Centre section of a handheld extruder's drive, between gear case and motor. Datum: the joint face to the gear case, on the motor's axis; the grip is "down".

- Gear case, 93 mm round: four M5 screws at radius 41.5, 38 degrees off vertical; 4 mm dowels 40.5 to each side.
- 608 bearing (22 x 7 mm), axis 21.6 down, front face 15 behind the datum.
- Motor: face 24 behind, 16 mm spigot, M4 screws on 14 (vertical) x 56 mm. Its pinion reaches into the gears.
- Motor housing: inside 86 mm, front edge 44 behind, pulled on by M4 rods 37 to each side. Cooling air leaves ahead of it.
- Grip: inner faces 33 apart, M5 screws 68 down, at 6 and 36 behind. A hand pushes with 200 N, some 75 mm lower.
- Two M3 earth screws inside the grip.
- The drive's own M10 socket for a side handle: on the left, 16 behind, its face 44.5 from the axis. This tool leaves it empty.

Grease must stay on the gear side. 1,000 a year.

One cross wall does most of the work. It is 9 mm thick, from 15 to 24 mm behind the joint, with the bearing's seat on one side and the motor's face on the other. The seat is 7.3 mm deep, so closing the case leaves the bearing 0.3 mm of end float. Between it and the motor's spigot hole 2.6 mm of metal remain.

A356 in a gravity die suits 1,000 a year and gives sound metal for the threads. The round skin has 1.5 degrees of draft, and the joint face carries 1.2 mm for machining; seats and holes are cut afterwards.

Towards the grip the round body grows a foot 60 mm wide with two cheeks, spot faced 33 mm apart and threaded M5. They carry the hand's push straight into the casting.

At the rear an 85.7 mm spigot centres the motor housing. On two sides it and the rim are cut back, and the air leaves there.

CAD program (build123d, mm):

```python
"""Bearing housing. The origin is on the joint face, 9.9 mm above the motor's axis; x points up, away from the grip, and z to the motor."""

from functools import cache
from math import cos, radians, sin, tan
from build123d import *

X_JOINT = 396
X_MOTOR = 420
X_HOUSING = 440
PITCH = {3: 0.5, 4: 0.7, 5: 0.8, 10: 1.5}
CLEAR = {3: 3.4, 4: 4.5, 5: 5.5, 6: 6.6}
MOTOR_GEAR, CLUSTER_GEAR, CLUSTER_PINION, OUTPUT_GEAR = (0.6, 8, 0.55, 3.2), (0.6, 64, -0.55), (0.9, 9, 0.5, 5.2), (0.9, 61, -0.5)
SLIP = 0.01
LEAD_IN = 0.5
CLUSTER_Y = -(CLUSTER_PINION[1] + OUTPUT_GEAR[1]) * OUTPUT_GEAR[0] / 2
MOTOR_Y = CLUSTER_Y + (MOTOR_GEAR[1] + CLUSTER_GEAR[1]) * MOTOR_GEAR[0] / 2
B608 = (8, 12.5, 22, 7)
X_WALL = 411
CLUSTER_SEAT_DEEP = B608[3] + 0.3  # end float, so that closing the case doesn't load the cluster's bearings
DRAFT, STOCK, BODY_R, ROOM_R = 1.5, 1.2, 46.5, 42.5
CASE_BOLT_R = 41.5
CASE_BOLT_AT = 38
DOWEL_R = 40.5
TIE_R = 37
CASE_BOLTS = (CASE_BOLT_AT, 180 - CASE_BOLT_AT, 180 + CASE_BOLT_AT, -CASE_BOLT_AT)
MID_L, WALL_Z, MOTOR_Z, AIR_GAP, SKIRT_R, SPIGOT_L = X_HOUSING - X_JOINT, X_WALL - X_JOINT, X_MOTOR - X_JOINT, 5, 39.5, 2.5
FOOT_W, FOOT_Y, CHEEK_Y, CHEEK_IN, CHEEK_OUT = 60, -66, -83.5, 8, 16.5
SOCKET_Z, SOCKET_FACE, GRIP_BOLTS, GRIP_BOLT_Y = 16, 44.5, (402, 432), -78
CASE_THREAD, TIE_THREAD, EARTH_THREAD, SOCKET_THREAD, SOCKET_DEEP, SOCKET_D, SPOT_D = 11, 10, 7, 8, 10.5, 18, 16  # four depths of thread, the socket's drilled depth, and the diameters of the socket's and the cheeks' spot faces
DOWEL_D = 4
DOWEL_DEEP = 7
RING_RELIEF = 16
DRIVE_EARTHS = [(-61, -4), (-61, 4)]  # an earth screw each for the mains cord and the cable to the heated head, inside the grip
MOTOR_HOLES, MOTOR_SPIGOT, MOTOR_SEAT = (14, 56), 16, (36, 66, 6)  # the motor's four M4 holes, its spigot and the pad that it sits on
WALL = 2.5
HOUSING_R = 45.5
UP = (Align.CENTER, Align.CENTER, Align.MIN)
CUT = Mode.SUBTRACT


def polar(r, angle, x=0):
    return x + r * cos(radians(angle)), r * sin(radians(angle))


def rod(d, z0, z1, at=((0, 0),), mode=Mode.ADD, draft=0):
    """Cylinders from z0 to z1 in the part being built; with draft they narrow from z0 on."""
    with Locations(*[Location((x, y, z0), (180 * (z1 < z0), 0, 0)) for x, y in at]):
        if draft:
            Cone(d / 2, d / 2 - abs(z1 - z0) * tan(radians(draft)), abs(z1 - z0), align=UP, mode=mode)
        else:
            Cylinder(d / 2, abs(z1 - z0), align=UP, mode=mode)


def outline_of(profile):
    """The half section through (diameter, z) corners; a third size rounds its corner."""
    with BuildSketch() as half:
        Polygon(*[(d / 2, z) for d, z, *_ in profile], align=None)
        for d, z, r in (corner for corner in profile if len(corner) > 2):
            fillet(half.vertices().sort_by_distance((d / 2, z))[0], r)
    return half.sketch


def turned(profile):
    with BuildPart() as body:
        with BuildSketch(Plane.XZ):
            add(outline_of(profile))
        revolve()
    return body.part


def drilled(d, depth, tap=0, tapped=0):
    """A blind hole from the origin along z, with the drill's point, and its thread at the major diameter."""
    mouth = [(tap, 0), (tap, tapped), (d, tapped)] if tap else [(d, 0)]
    return turned([(0, 0), *mouth, (d, depth), (0, depth + 0.3 * d)])


def tapped(m, depth):
    return drilled(m - PITCH[m], depth + 3 * PITCH[m], m, depth)


def radial(r, angle, z, x=0):
    """A place at radius r, its z pointing in at the axis."""
    return Plane((*polar(r, angle, x), z), x_dir=(0, 0, 1), z_dir=(*polar(-1, angle), 0))


def bearing_seat(d, z0, z1, at=((0, 0),)):
    """An H7 bore with a lead-in at z0."""
    rod(d + SLIP, z0, z1, at, CUT)
    rod(d + SLIP + 2 * LEAD_IN, z0, z0 + (LEAD_IN if z1 > z0 else -LEAD_IN), at, CUT, 45)


MOTOR_AXIS, CLUSTER_AXIS = [(MOTOR_Y, 0)], [(CLUSTER_Y, 0)]
BOLTS, DOWELS, TIES = [polar(CASE_BOLT_R, a, MOTOR_Y) for a in CASE_BOLTS], [(MOTOR_Y, s * DOWEL_R) for s in (-1, 1)], [(MOTOR_Y, s * TIE_R) for s in (-1, 1)]
MOTOR_SCREWS = [(MOTOR_Y + a * MOTOR_HOLES[0] / 2, b * MOTOR_HOLES[1] / 2) for a in (-1, 1) for b in (-1, 1)]
CHEEK_HOLES = [(GRIP_BOLT_Y, x - X_JOINT) for x in GRIP_BOLTS]


def gear_room(depth, rib):
    """The room for the gears from the joint face along z, between the bosses of bolts and dowels."""
    with BuildPart() as room:
        rod(2 * ROOM_R, 0, depth, MOTOR_AXIS, draft=DRAFT)
        rod(10, 0, depth, BOLTS, CUT, -DRAFT)
        rod(2 * rib, 0, depth, DOWELS, CUT, -DRAFT)
        fillet(room.edges().filter_by(lambda edge: depth / 4 < edge.center().Z < 0.75 * depth and edge.geom_type != GeomType.LINE), 2)
        fillet(room.faces().sort_by(Axis.Z)[-1].edges(), 1.5)
    return room.part


@cache
def bearing_housing_casting():
    top = MID_L + SPIGOT_L
    with BuildPart() as casting:
        rod(2 * BODY_R, -STOCK, top, MOTOR_AXIS, draft=DRAFT)
        with BuildSketch(Plane.XY.offset(-STOCK)) as foot:
            with Locations((FOOT_Y, 0)):
                Rectangle(40, FOOT_W + 1, align=(Align.MIN, Align.CENTER))
            with Locations(*[(CHEEK_Y, s * (CHEEK_IN + CHEEK_OUT) / 2) for s in (-1, 1)]):  # two cheeks carry the grip
                Rectangle(30, CHEEK_OUT - CHEEK_IN + 2, align=(Align.MIN, Align.CENTER))
            fillet(foot.vertices().filter_by_position(Axis.X, CHEEK_Y - 1, FOOT_Y + 1), 2)
        extrude(amount=top + STOCK, taper=1)
        with Locations((0, 0, -STOCK)):
            add(gear_room(WALL_Z + STOCK, 8.8), mode=CUT)
        with BuildSketch(Plane.XY.offset(top)) as skirt:
            with Locations(*MOTOR_AXIS):
                Circle(SKIRT_R)
            with Locations(*[(x, y * 38 / TIE_R) for x, y in TIES]):
                Circle(4.5, mode=CUT)
            fillet(skirt.vertices(), 2)
        extrude(amount=MOTOR_Z + STOCK - top, taper=DRAFT, mode=CUT)
        rod(12, top, 8, [(FOOT_Y + 10, y) for y in (-19, 19)], CUT, 2)  # the foot is cored out
        for side in (0, 180):  # the cooling air's way out
            with BuildSketch(Plane.XY.offset(top)), Locations(Location((MOTOR_Y, 0), side)), Locations((0, 20)):
                Rectangle(60, 40, align=(Align.CENTER, Align.MIN))
            extrude(amount=-AIR_GAP - SPIGOT_L, taper=3, mode=CUT)
    return casting.part


with BuildPart() as housing:
    add(bearing_housing_casting())
    with Locations(*MOTOR_AXIS):
        add(turned([(0, 0), (200, 0), (200, MID_L), (2 * (HOUSING_R - WALL) - 0.3, MID_L), (2 * (HOUSING_R - WALL) - 0.3, MID_L + SPIGOT_L), (0, MID_L + SPIGOT_L)]), mode=Mode.INTERSECT)
    with BuildSketch(Plane.XY.offset(MOTOR_Z)), Locations(*MOTOR_AXIS):  # the motor's face
        RectangleRounded(*MOTOR_SEAT)
    extrude(amount=MID_L, mode=CUT)
    bearing_seat(B608[2], WALL_Z, WALL_Z + CLUSTER_SEAT_DEEP, CLUSTER_AXIS)
    rod(RING_RELIEF, WALL_Z, WALL_Z + CLUSTER_SEAT_DEEP + 0.3, CLUSTER_AXIS, CUT)
    rod(MOTOR_SPIGOT, WALL_Z, MOTOR_Z, MOTOR_AXIS, CUT)
    rod(CLEAR[4], WALL_Z, MOTOR_Z, MOTOR_SCREWS, CUT)
    with Locations(*BOLTS):
        add(tapped(5, CASE_THREAD), mode=CUT)
    with Locations(*DOWELS):
        add(drilled(DOWEL_D, DOWEL_DEEP), mode=CUT)
    with Locations(*[Location((x, y, MID_L - AIR_GAP), (180, 0, 0)) for x, y in TIES]):
        add(tapped(4, TIE_THREAD), mode=CUT)
    with Locations(*[Location((x, y, MID_L), (180, 0, 0)) for x, y in DRIVE_EARTHS]):
        add(tapped(3, EARTH_THREAD), mode=CUT)
    with Locations(radial(SOCKET_FACE, 90, SOCKET_Z, MOTOR_Y)):  # the drive's own M10 handle socket, which this tool leaves empty
        rod(SOCKET_D, 0, -5, mode=CUT)
        add(drilled(10 - PITCH[10], SOCKET_DEEP, 10, SOCKET_THREAD), mode=CUT)
    with Locations(Plane.XZ):
        rod(5, -CHEEK_OUT, CHEEK_OUT, CHEEK_HOLES, CUT)
        for side in (-1, 1):
            rod(SPOT_D, side * CHEEK_OUT, side * FOOT_W, CHEEK_HOLES, CUT)

result = housing.part
```
